A drone's tail comes off for transport, and this part, fixed in the rear end of the foam fuselage, receives it; the end is 64 mm wide and 40 mm high. Measured from the joint face, the tail's spigot, 34 × 22 mm with 3 mm corners, reaches 26.7 mm forward, and a thumb screw of 4 mm, with a head 16 mm across, enters its top 10 mm ahead of the face, from a seat 22.5 mm above the spigot's centre; a connector 24 × 8 mm sits ahead of the spigot, 3.5 mm below that centre. In flight the tail pushes up or down with 30 N, about 100 mm behind the face, in dew and cold, and 200 are built each year.

The joint has to carry 30 × 100 = 3,000 N mm into soft foam and still slide together by hand. Sintered PA12 gives a socket, a flange and a screw seat in one piece.

The socket has walls of about 2 mm and holds the spigot over nearly 27 mm. The roof and the screw take the moment, as the floor lies clear of the spigot. When the tail pushes up, the spigot pivots on the roof's rear edge, 1 mm ahead of the face and 9 mm behind the screw, which is pulled with 30 × 101 / 9 = 340 N; when it pushes down, the spigot pivots on its front end and the pull is 30 × 126.7 / 16.7 = 230 N. So the screw must be tightened to more than 340 N, which takes about 0.2 × 4 × 340 = 270 N mm, within reach of fingers on a 16 mm head. If it is slacker, the spigot parts from the roof at one end, though only by what the screw and its boss give. Once the screw has backed off by 0.4 × 9 / 25.7 = 0.14 mm, a fifth of a turn, the spigot rocks until the floor stops it.

There is 0.2 mm of play at each side. All the vertical play, 0.4 mm, lies below, so the screw draws the spigot up against a flat roof and the tail doesn't rattle. The mouth flares over its last millimetre to guide the spigot in.

A 3 mm flange with the fuselage's own outline covers the foam's end. The front wall has an opening of 24.3 × 8.3 mm for the connector. A 12 mm boss carries the screw's 4.4 mm hole up to a pad 30 mm wide.

CAD program (build123d, mm):

```python
"""Tail seat. Glued into the end of the fuselage; the tail's spigot slides in and a thumb screw locks it.

x runs to the left, y aft and z up, from the aircraft's origin: the joint face is at y = 836 and the spigot's centre at x = 0, z = 98.
"""

import math
from build123d import *

PVC = 0.4  # belly skin
FUSELAGE = [(-270, 32, 55, 119, 2), (-260, 41, 45, 126, 2.1), (-245, 51, 34, 133, 2.3), (-206, 67, 15, 144, 2.9),
            (-150, 80, 4, 152, 3.4), (-80, 87, PVC, 157, 3.6), (0, 88, PVC, 159, 3.6), (150, 88, PVC, 159, 3.6),
            (300, 85, PVC, 157, 3.6), (460, 74, 6, 149, 3.6), (620, 58, 29, 137, 3.5), (760, 41, 60, 125, 3.4),
            (833, 32, 78, 118, 3.2)]
TAIL_JOINT_Y = FUSELAGE[-1][0]
DRAFT = 1.5
ROOM = [(-216, 44, 34, 112, 2.8), (-150, 64, 17, 120, 3.4), (-80, 68, 13, 127, 3.8), (0, 68, 13, 132, 4), (300, 68, 13, 132, 4),
        (460, 60, 19, 127, 3.8), (520, 54, 26, 119, 3.8), (620, 45, 41, 118, 3.6), (760, 30, 71, 113, 3.4), (806, 25, 81, 112, 3.4)]
SPIGOT, SPIGOT_Z, SPIGOT_Y, TAIL_PLUG_Z = (34, 22), 98, ROOM[-1][0] + 3, 94.5
TAIL_SCREW_Y = 826
TAIL_TOP = 120.5
JOINT_PLATE = 3
CUT = Mode.SUBTRACT


def about(middle, size):
    return middle - size / 2, middle + size / 2


def block(x, y, z, mode=Mode.ADD, r=0, along="z", draft=0):
    """A pad or pocket. Each size is (from, to) or a centred width; it is extruded along one axis, with corners of radius r."""
    x, y, z = (v if isinstance(v, tuple) else about(0, v) for v in (x, y, z))
    plane, u, v, w = {"x": (Plane.YZ, y, z, x), "y": (Plane.ZX, z, x, y), "z": (Plane.XY, x, y, z)}[along]
    with BuildSketch(plane.offset(w[0])) as outline:
        with Locations((sum(u) / 2, sum(v) / 2)):
            size = abs(u[1] - u[0]), abs(v[1] - v[0])
            RectangleRounded(*size, r) if r else Rectangle(*size)
    extrude(outline.sketch, w[1] - w[0], taper=draft, mode=mode)


def rounds(places, d, span, mode=Mode.ADD, along="z"):
    """Round bosses or holes. Places are (x, y) along z, (y, z) along x and (x, z) along y."""
    plane, way = {"x": (Plane.YZ, 1), "y": (Plane.XZ, -1), "z": (Plane.XY, 1)}[along]
    with BuildSketch(plane.offset(way * span[0])) as circles:
        with Locations(*places):
            Circle(d / 2)
    extrude(circles.sketch, way * (span[1] - span[0]), mode=mode)


def pod_section(y, half, belly, back, fullness, whole=False):
    """A section of the fuselage, or its left half. Belly and back lean away from the centre seam by the draft."""
    middle, high, lean = (belly + back) / 2, (back - belly) / 2, math.tan(math.radians(DRAFT))
    points = []
    for k in range(13):
        across, up = math.sin(k * math.pi / 12), -math.cos(k * math.pi / 12)
        reach = (abs(across) ** fullness + abs(up) ** fullness) ** (-1 / fullness)
        x = round(half * reach * across, 6)
        points.append(Vector(x, y, middle + (high - lean * x) * reach * up))
    pace = half * math.pi / 12
    flank = Edge.make_spline(points, [Vector(pace, 0, pace * lean), Vector(-pace, 0, pace * lean)], parameters=list(range(13)), scale=False)
    return Face(Wire([flank, flank.mirror(Plane.YZ) if whole else Edge.make_line(points[-1], points[0])]))


def joint_plate(y):
    extrude(pod_section(y, *FUSELAGE[-1][1:], whole=True), JOINT_PLATE, dir=(0, 1, 0))


face = TAIL_JOINT_Y + JOINT_PLATE
with BuildPart() as seat:
    joint_plate(TAIL_JOINT_Y)
    block(SPIGOT[0] + 4.4, (ROOM[-1][0], face), about(SPIGOT_Z, SPIGOT[1] + 4.4), r=5, along="y")
    rounds([(0, TAIL_SCREW_Y)], 12, (SPIGOT_Z, TAIL_TOP))
    block(30, (TAIL_SCREW_Y - 14, face + 12), (TAIL_TOP - 4, TAIL_TOP), r=12)
    block(40, (face, face + 15), (SPIGOT_Z, TAIL_TOP), CUT)
    block(SPIGOT[0] + 0.4, (SPIGOT_Y, face), about(SPIGOT_Z - 0.2, SPIGOT[1] + 0.4), CUT, r=3, along="y")
    block(SPIGOT[0] + 0.4, (face - 1, face), about(SPIGOT_Z - 0.2, SPIGOT[1] + 0.4), CUT, r=3, along="y", draft=-30)
    block(24.3, (ROOM[-1][0], SPIGOT_Y), about(TAIL_PLUG_Z, 8.3), CUT)
    rounds([(0, TAIL_SCREW_Y)], 4.4, (SPIGOT_Z, TAIL_TOP), CUT)

result = seat.part
```
